An acetal roller in a tool pot needs an axle. The roller is pushed by a fork with up to 750 N and turns about a quarter turn in each swing.

1. Roller: bore 8.15, 17.4 long.
2. It sits between two nylon cheeks with inner faces 18 apart and outer faces 36 apart. Their holes are 7.96 ± 0.05.
3. The axle must not wander sideways, even if a hole comes out large, and must come out with hand tools to change the roller.
4. Overall length up to 50, because neighbouring pots pass close by.
5. Coolant and fine chips reach it; it gets no lubricant.

We need 30,000 a year.

Chips caught in the roller's bore would score a soft axle, so this is 16MnCr5, case hardened and centreless ground so that it finishes at 8 h6 with its plating on. It is turned and grooved first, while soft, and zinc plated last against coolant.

In the cheeks the fit runs from about 0.09 tight to 0.02 loose. The fit alone therefore cannot be trusted to hold the pin, and a standard 8 × 0.8 circlip sits outside each cheek. The grooves are 7.6 across and 0.9 wide and start 18.2 from the middle, which leaves 0.2 between clip and cheek. Taking off one clip lets the pin be pushed out.

The length is 43: it leaves 2.4 mm of pin outside each groove and stays well inside the 50 allowed.

Taken as a beam on the middles of the cheeks, 27 apart, with the load at its centre, bending is 750 × 27 / 4 / 50.3 = 101 MPa, low for this steel. The ends have 0.4 chamfers to enter the holes.

The model, in build123d:

```python
"""Roller pin."""

from build123d import *

CHAMFER = 0.4
CLEVIS_W = 36
PIN_D = 8
PIN_L = 43
GROOVE_D, GROOVE_W, GROOVE_Y = 7.6, 0.9, CLEVIS_W / 2 + 0.2

with BuildPart() as pin:
    Cylinder(PIN_D / 2, PIN_L)
    chamfer(pin.edges().filter_by(GeomType.CIRCLE), CHAMFER)
    with BuildSketch(Plane.XZ):
        with Locations((GROOVE_D / 2, 0)), GridLocations(0, 2 * GROOVE_Y + GROOVE_W, 1, 2):
            Rectangle(PIN_D, GROOVE_W, align=(Align.MIN, Align.CENTER))
    revolve(axis=Axis.Z, mode=Mode.SUBTRACT)

result = pin.part
```
